- Lever that turns a piston's push into the grip of one jaw in an air gripper; 3,000 a year.
- Datum: pivot axis, a 2 mm pin. "Out" is away from the gripper's axis.
- Runs in a slot 4 wide, floor 2.9 inward; from 5.8 above the pivot up to the piston's bore the floor is only 0.2 inward. The body ends 7.7 below the pivot.
- Swings from 1.5° outward to 10.5° inward, where it must stop on the slot's floor. That floor is plain only from 6.8 to 7.7 below the pivot.
- Piston: flat front, 8.4 across, axis 11.4 above; its front is 1.0 inward when open and moves 2.4 out.
- Return spring: 3.7 across, axis 4.5 below, its end 0.7 out when open.
- Rubber pad: 14.6 x 19.8, back 7.9 out, middle 19.5 below. Four studs on 7 x 9.4, necks 3.4 across and 1.5 long, heads 4.2 across.
- Outward loads: 20 N at 29 below, repeated; 100 N at 19.5 below, without bending.

The 100 N push decides the material. The spring needs a seat in the lever, and there the section is 2.9 by 3.9 mm. 100 N x 16.85 mm over 5.47 mm³ gives 308 MPa. 6061-T6 would yield at 276, so I use 7075-T6, milled from flat bar. The seat's roots have R0.5, since the upper one is pulled at every grip.

At 3.9 mm thick the lever has 0.05 mm a side in its slot. The hub's radius of 2.8 mm stops 0.1 mm short of the slot's floor, so pushing the finger home lines up the pin holes.

The tail ends in a nose of R4, which rolls on the piston within 0.5 mm of its axis. The heel reaches the plain strip of floor just above the body's underside.

The jaw plate is 15 x 20 x 3.5 mm. Its stud holes are 3.4 mm, recessed to 5.2 mm for the heads. That leaves 1.7 mm of hole for a 1.5 mm neck, which holds the pad tight.

CAD program (FreeCAD, mm):

```python
"""Finger."""

import FreeCAD as App
import Part
from FreeCAD import Vector
from math import acos, atan2, cos, hypot, radians, sin, sqrt, tan

PIVOT_R = 8.7  # from the body's axis
SPRING_ARM = 4.5  # pivot down to the spring's axis
SPLAY = 1.5  # the open jaws lean out by this angle
SWING = 12  # open to closed
LEAN = SWING - SPLAY  # the closed jaws lean in by this angle
LEAD_IN = 0.3  # the usual chamfer on holes, slots and ends
BORE_FLOOR_R = 2.7
SLOT_W = 4
SLOT_FLOOR_R = 5.8  # the closed finger's heel lands on it
PIVOT_D = 2  # H7, in body and finger
LEVER_T = SLOT_W - 0.1
HUB_OUT = 3.5
HUB_R = PIVOT_R - SLOT_FLOOR_R - 0.1  # pushed against the slot's floor, the hub lines the holes up for the pin
KNEE_Z = 2.8
TAIL_LEAN = 10.5  # of the tail's back
TAIL_TOP, TIP_R = 13.3, 0.6
NOSE_Z, NOSE_R = 11.7, 4  # the round nose bears on the piston's middle when a part is gripped
NECK_X = 0.3  # clears the piston's rim
NECK_R = 2.5
HEEL_Z = -7.8  # the closed stop: it lands on the slot's floor below the pocket's lead-in
HEEL_X = 0.9  # where the heel's slope leaves the arm's underside
INSTEP = Vector(0.1, 0, HEEL_Z)  # where that slope flattens toward the heel
NOTCH_X, NOTCH_Z, NOTCH_W = 0.6, -SPRING_ARM, 4.7  # the spring's seat: floor, middle, width
NOTCH_ROOT_R = 0.5  # the upper root is in tension at every grip; the flat between the roots takes the spring
ARM_TOP, ARM_UNDER = -5.6, -8.3
ARM_BLEND_R = 3.5
ARM_CORNER_R = 1.5
ARM_ROOT_R = 1
PLATE_OUT = 11.4
PLATE_T, PLATE_W, PLATE_H = 3.5, 15, 20
PLATE_TOP = -9.5
PLATE_ROOT_R = 0.6
PLATE_IN = PLATE_OUT - PLATE_T
PLATE_MID = PLATE_TOP - PLATE_H / 2
STUD_PITCH = (7, 9.4)  # across, along
STUD_HOLE_D = 3.4
RECESS_D = 5.2
RECESS_DEPTH = 1.8
PISTON_L = 5
NOSE_X = (BORE_FLOOR_R + PISTON_L + NOSE_R - PIVOT_R + NOSE_Z * sin(radians(SPLAY))) / cos(radians(SPLAY))  # the open finger's nose holds the piston on the bore's floor


def stop_x(z):
    """Where the finger's heel, at z from the pivot, lands on the slot's floor when it is closed."""
    return (SLOT_FLOOR_R - PIVOT_R - z * sin(radians(LEAN))) / cos(radians(LEAN))


def lever_outline():
    """The finger's lever seen along its pin: arm, neck, hub, tail, nose and heel; and the corners to round, with their radii."""
    tip = Vector(HUB_OUT - (TAIL_TOP - KNEE_Z) * tan(radians(TAIL_LEAN)), 0, TAIL_TOP)
    brow = Vector(NOSE_X - sqrt(NOSE_R**2 - (TAIL_TOP - NOSE_Z) ** 2), 0, TAIL_TOP)
    throat = Vector(NECK_X, 0, NOSE_Z - sqrt(NOSE_R**2 - (NOSE_X - NECK_X) ** 2))
    waist = Vector(NECK_X, 0, sqrt(HUB_R**2 - NECK_X**2))
    heel = Vector(stop_x(HEEL_Z), 0, HEEL_Z)
    tangent = atan2(heel.z, heel.x) - acos(HUB_R / hypot(heel.x, heel.z))
    hip = Vector(HUB_R * cos(tangent), 0, HUB_R * sin(tangent))
    elbow, blend = Vector(PLATE_OUT, 0, ARM_TOP), Vector(HUB_OUT, 0, ARM_TOP)
    root_start = Vector(PLATE_IN - ARM_ROOT_R, 0, ARM_UNDER)
    root_end = Vector(PLATE_IN, 0, ARM_UNDER - ARM_ROOT_R)
    root_mid = Vector(root_start.x + ARM_ROOT_R * cos(radians(45)), 0, root_end.z + ARM_ROOT_R * sin(radians(45)))
    edges = Part.makePolygon([hip, heel, INSTEP, Vector(HEEL_X, 0, ARM_UNDER), root_start]).Edges
    edges.append(Part.Arc(root_start, root_mid, root_end).toShape())
    edges += Part.makePolygon([root_end, Vector(PLATE_IN, 0, PLATE_TOP), Vector(PLATE_OUT, 0, PLATE_TOP),
                               elbow, blend, Vector(HUB_OUT, 0, KNEE_Z), tip, brow]).Edges
    edges.append(Part.Arc(brow, Vector(NOSE_X - NOSE_R, 0, NOSE_Z), throat).toShape())
    edges.append(Part.LineSegment(throat, waist).toShape())
    edges.append(Part.Arc(waist, Vector(-HUB_R, 0, 0), hip).toShape())
    corners = ((elbow, ARM_CORNER_R), (blend, ARM_BLEND_R), (tip, TIP_R), (brow, TIP_R), (throat, NECK_R), (waist, NECK_R), (INSTEP, NECK_R))
    return Part.Face(Part.Wire(edges)), corners


# Lever, with the neck that joins it to the jaw plate
outline, corners = lever_outline()
lever = outline.translated(Vector(0, -LEVER_T / 2, 0)).extrude(Vector(0, LEVER_T, 0))
for corner, radius in corners:
    edge = min(lever.Edges, key=lambda e: e.CenterOfMass.distanceToPoint(corner))
    lever = lever.makeFillet(radius, [edge])

# Spring seat
notch = Part.makeBox(2 * HUB_R, LEVER_T, NOTCH_W, Vector(NOTCH_X - 2 * HUB_R, -LEVER_T / 2, NOTCH_Z - NOTCH_W / 2))
roots = [e for e in notch.Edges if abs(e.CenterOfMass.y) < 0.01 and e.CenterOfMass.x > NOTCH_X - 0.01]
lever = lever.cut(notch.makeFillet(NOTCH_ROOT_R, roots))

# Jaw plate, blended into the neck
side = PLATE_W / 2
root_y, root_z = LEVER_T / 2 + PLATE_ROOT_R, PLATE_TOP + PLATE_ROOT_R
mid_y, mid_z = root_y - PLATE_ROOT_R * cos(radians(45)), root_z - PLATE_ROOT_R * sin(radians(45))
right_low, right_high = Vector(PLATE_IN, root_y, PLATE_TOP), Vector(PLATE_IN, LEVER_T / 2, root_z)
left_low, left_high = Vector(PLATE_IN, -root_y, PLATE_TOP), Vector(PLATE_IN, -LEVER_T / 2, root_z)
edges = Part.makePolygon([left_low, Vector(PLATE_IN, -side, PLATE_TOP), Vector(PLATE_IN, -side, PLATE_TOP - PLATE_H),
                          Vector(PLATE_IN, side, PLATE_TOP - PLATE_H), Vector(PLATE_IN, side, PLATE_TOP), right_low]).Edges
edges.append(Part.Arc(right_low, Vector(PLATE_IN, mid_y, mid_z), right_high).toShape())
edges.append(Part.LineSegment(right_high, left_high).toShape())
edges.append(Part.Arc(left_high, Vector(PLATE_IN, -mid_y, mid_z), left_low).toShape())
plate = Part.Face(Part.Wire(edges)).extrude(Vector(PLATE_T, 0, 0))
finger = lever.fuse(plate).removeSplitter()

# Recessed holes for the pad's studs, chamfered on the pad's side
out = Vector(1, 0, 0)
for y in (-STUD_PITCH[0] / 2, STUD_PITCH[0] / 2):
    for z in (PLATE_MID - STUD_PITCH[1] / 2, PLATE_MID + STUD_PITCH[1] / 2):
        finger = finger.cut(Part.makeCylinder(STUD_HOLE_D / 2, PLATE_T, Vector(PLATE_IN, y, z), out))
        finger = finger.cut(Part.makeCylinder(RECESS_D / 2, RECESS_DEPTH, Vector(PLATE_OUT - RECESS_DEPTH, y, z), out))
        finger = finger.cut(Part.makeCone(STUD_HOLE_D / 2 + LEAD_IN, STUD_HOLE_D / 2, LEAD_IN, Vector(PLATE_IN, y, z), out))

# Pivot hole, with a lead-in on the side from which the pin comes
pin_side = Vector(0, LEVER_T / 2, 0)
finger = finger.cut(Part.makeCylinder(PIVOT_D / 2, LEVER_T, pin_side, Vector(0, -1, 0)))
finger = finger.cut(Part.makeCone(PIVOT_D / 2 + LEAD_IN, PIVOT_D / 2, LEAD_IN, pin_side, Vector(0, -1, 0)))

result = finger.removeSplitter()
Part.show(result)
```
